Two loose leads, each 2.55 mm across and 5 mm apart, leave the back of a valve's moulded coil, and this part has to close the outlet round them, hold them in place and let them bend without a sharp edge. The outlet's face is the datum: its pocket is a slot with round ends, 10.5 × 6 mm at the mouth, cast resin fills it to 2 mm below the face, and the outlet measures about 14 × 10 mm outside. The leads are threaded through before they are soldered, and the part is then slid down them onto the wet resin. The cabinet is at 5 to 60 °C, the coil may reach an estimated 106 °C inside, and 3,000 coils are made a year.

Sealing round the leads and gripping the pocket both need a part that yields, so it is compression moulded in NBR.

The plug is 11.1 × 6.6 mm, so the pocket squeezes it by 0.3 mm all round. It is 2 mm long and reaches just to the resin, which bonds it and takes the leads' pull. Its inner edge is chamfered 0.6 mm to start it in the mouth.

A lip 1 mm thick, 12.5 × 8 mm, covers the mouth by 1 mm all round, stops the plug at the right depth and stays within the outlet's outline.

The two holes are 2.15 mm, 5 mm apart, and grip each lead by 0.4 mm. Their rims are rounded 0.5 mm at both ends, for threading the leads in and for bending them outside.

NBR ages quickly above about 100 °C. The outlet should be cooler than the inside of the coil, but its temperature has yet to be measured.

The part in build123d (millimetres):

```python
"""Grommet. z = 0 lies on the outlet's face; the plug points down."""

from build123d import *

LEAD_IN = 0.6  # where pieces are pushed together
TERMINAL_PITCH = 5
POCKET_W = 10.5
POCKET_H = 6
GROMMET_L, GROMMET_LIP, GROMMET_GRIP, LEAD_GRIP = 2, 1, 0.6, 0.4  # its plug is short, so that the potting takes the ends of the insulation too
GROMMET_MOUTH_R = 0.5  # the leads are threaded in and bend over round edges
LEAD_D = 2.55

with BuildPart() as grommet:
    with BuildSketch():
        SlotOverall(POCKET_W + GROMMET_GRIP, POCKET_H + GROMMET_GRIP)
    extrude(amount=-GROMMET_L)
    chamfer(grommet.edges().group_by(Axis.Z)[0], LEAD_IN)
    with BuildSketch():
        SlotOverall(POCKET_W + 2 * GROMMET_LIP, POCKET_H + 2 * GROMMET_LIP)
    extrude(amount=GROMMET_LIP)
    with GridLocations(TERMINAL_PITCH, 0, 2, 1):
        Hole((LEAD_D - LEAD_GRIP) / 2)
    fillet(grommet.edges(Select.LAST).filter_by(GeomType.CIRCLE), GROMMET_MOUTH_R)

result = grommet.part
```
